Two upright guard plates on a small racing drone must stay 29 mm apart when the craft hits something sideways. Two of these ties do that, so 600 are needed a year.

Each end meets the flat inner face of a plate 7 mm thick. An M4 by 16 button-head screw comes through the plate on the tie's axis, in a hole that opens to 5.3 mm at that face. Printed parts slide over the tie and locate on its outside, so it must be round and smooth, and no more than 8 mm across. For the load, take one tie carrying the whole craft, about 1 kg, stopped at 50 g: 500 N in compression. Weight counts, and the screws will be undone now and then for repairs.

A round tie with a thread in each end suits bar work. I take bright 6061-T6 bar, 7 mm across, so the outside is already smooth enough for the prints. It is faced to 29 mm, drilled 3.3 mm right through and tapped M4 from both ends.

The threads are 11 mm deep. The screw passes 7 mm of plate and enters 9 mm, so it never bottoms.

A 0.4 mm chamfer at each end leads the prints on. It leaves an end face 6.2 mm across, which meets the plate only outside the 5.3 mm mouth of its hole, on 8.1 mm². Under 500 N that is 62 MPa, far below the alloy's yield of about 240 MPa. But the screw's own pull comes on top. At a usual 2 N·m it is about 2,500 N, which alone puts some 310 MPa on that face and crushes it. So the screws are tightened to 0.8 N·m and no more: about 1,000 N, or 1,500 N with the blow, which is 185 MPa. Thread lock keeps them from working loose.

CAD program (CadQuery, mm):

```python
"""Cross spacer. Drilled through, M4 at both ends"""

import cadquery as cq

M4_CORE = 3.3
CAGE_IN = 14.5
SPACER_D = 7
SPACER_TAP = 11
SPACER_CHAMFER = 0.4

spacer = (
    cq.Workplane("XY")
    .circle(SPACER_D / 2)
    .extrude(2 * CAGE_IN)
    .edges("%CIRCLE")
    .chamfer(SPACER_CHAMFER)
    .faces(">Z")
    .workplane()
    .hole(M4_CORE)
    .faces("<Z")
    .workplane()
    .hole(4, SPACER_TAP)
    .faces(">Z")
    .workplane()
    .hole(4, SPACER_TAP)
)

result = spacer
```
